The stand of a sign router is bolted together from flat-packed pieces. Across each end, two of these parts cross and stop the stand from swaying when the cutting head reverses.

- From the lower bolt at (0, 0), the upper bolt lies 832 mm across and 490 mm up. Both are M6.
- The two parts of a pair are bolted to each other where they cross, at (416, 245), also with M6.
- One part of a pair lies against the legs. The other lies on the first, with a 3 mm spacer between it and the leg at each end bolt.
- Tension along the part reaches 1,500 N. The load reverses, and the other part of the pair may then take it.
- Customers handle the part during assembly, so it can't have sharp edges.
- Indoor use, dry, visible from outside.
- Both parts of a pair should be the same piece. Yearly need: 800.

A crossed pair only has to work in tension, so a flat strip will do. It is laser cut from 3 mm S235, its edges are broken on both sides, and it is powder coated.

The bolts are √(832² + 490²) ≈ 965.6 mm apart. With 16 mm beyond each bolt the strip is 997.6 long. It is 38 wide, with corners of 8 mm radius. At a 6.6 mm hole the section is 31.4 × 3 = 94 mm², so 1,500 N gives 16 MPa.

Pushed instead of pulled, each half bows at about π² × 210,000 × 85.5 / 483² ≈ 760 N. The other strip then carries the load in tension. The middle hole ties the pair together and halves the free length. All three holes lie on the centre line, so the strip fits either way round.

CAD program (build123d, mm):

```python
"""End brace. It lies flat along x, with its middle hole at the origin; the brief's lower bolt goes through the hole at -x."""

import math
from typing import NamedTuple
from build123d import *

RELIEF_THREAD = 26.44
STAND_WIDTH = 914
STEEL_T = 3
BOLT_IN = 41
BRACE_Z = (322, 812)
BRACE_WIDTH, BRACE_END = 38, 16
PITCH = {3: 0.5, 4: 0.7, 5: 0.8, 6: 1, 8: 1.25, 10: 1.5, RELIEF_THREAD: 1.814}
CLEAR = {3: 3.4, 4: 4.5, 5: 5.5, 6: 6.6, 8: 9}
REAMED_OFF = 0.2
Z = Vector(0, 0, 1)
BOTH = (-1, 1)


class Holes(NamedTuple):
    """Like holes: their mouths, their direction and their section."""
    points: list
    along: Vector
    d: float
    depth: float
    thread: bool = False
    blind: bool = False
    sink: float = 0
    bore: tuple = (0, 0)
    reamed: bool = False

    @property
    def core(self):
        if self.reamed:
            return round(self.d - REAMED_OFF, 1)
        if not self.thread:
            return self.d
        drill_step = 0.5 if self.d > 13 else 0.1
        return round(round((self.d - PITCH[self.d] + 0.01) / drill_step) * drill_step, 1)

    @property
    def drilled(self):
        return self.depth + self.blind * (2 * PITCH[self.d] if self.thread else self.reamed * 0.5)


def clear(points, along, m, depth):
    return Holes(points, along, CLEAR[m], depth)


def drill(*patterns):
    """Cuts these holes into the part that is being built."""
    for h in patterns:
        r, core = h.d / 2, h.core / 2
        if h.sink:
            wall = [(h.sink / 2, 3), (h.sink / 2, 0), (r, r - h.sink / 2)]
        elif h.bore[0]:
            wall = [(h.bore[0] / 2, 3), (h.bore[0] / 2, -h.bore[1]), (r, -h.bore[1])]
        else:
            wall = [(r, 1.5)]
        wall += [(r, -h.depth)]
        if h.drilled > h.depth:
            wall += [(core, -h.depth), (core, -h.drilled)]
        wall += [(0, -h.drilled - h.blind * core / math.tan(math.radians(59))), (0, wall[0][1])]
        tool = Solid.revolve(Plane.XZ * outline(wall), 360, Axis.Z)
        with Locations(*[Plane(p, z_dir=-h.along) for p in h.points]):
            add(tool, mode=Mode.SUBTRACT)


class Via(NamedTuple):
    """A point that an arc of an outline passes through, between the corners before and after it."""
    x: float
    y: float


def contour(corners):
    """A closed wire through corners (x, y) or (x, y, radius)."""
    stops, count = [], len(corners)
    for k, corner in enumerate(corners):
        p = Vector(*corner[:2])
        if len(corner) == 2:
            stops.append((p, isinstance(corner, Via)))
            continue
        a, b = ((Vector(*corners[(k + step) % count][:2]) - p).normalized() for step in BOTH)
        half = math.radians(a.get_angle(b)) / 2
        leg, rise = corner[2] / math.tan(half), corner[2] / math.sin(half) - corner[2]
        stops += [(p + a * leg, False), (p + (a + b).normalized() * rise, True), (p + b * leg, False)]
    edges = []
    for k, (p, via) in enumerate(stops):
        (q, arc), (end, _) = stops[(k + 1) % len(stops)], stops[(k + 2) % len(stops)]
        if not via and arc:
            edges.append(Edge.make_three_point_arc(p, q, end))
        elif not via and (q - p).length > 1e-6:
            edges.append(Edge.make_line(p, q))
    return Wire(edges)


def outline(corners, *voids):
    """A face within these corners, less the voids."""
    face = Face(contour(corners), [v if isinstance(v, Wire) else contour(v) for v in voids])
    return face if face.normal_at().Z > 0 else -face


END_SPAN = STAND_WIDTH - 2 * BOLT_IN
BRACE_RISE = BRACE_Z[1] - BRACE_Z[0]


def brace_holes(span):
    return clear([(k * math.hypot(span, BRACE_RISE) / 2, 0, 0) for k in (-1, 0, 1)], Z, 6, STEEL_T)


span = END_SPAN

with BuildPart() as strip:
    with BuildSketch():
        RectangleRounded(math.hypot(span, BRACE_RISE) + 2 * BRACE_END, BRACE_WIDTH, 8)
    extrude(amount=STEEL_T)
    drill(brace_holes(span))

result = strip.part
```
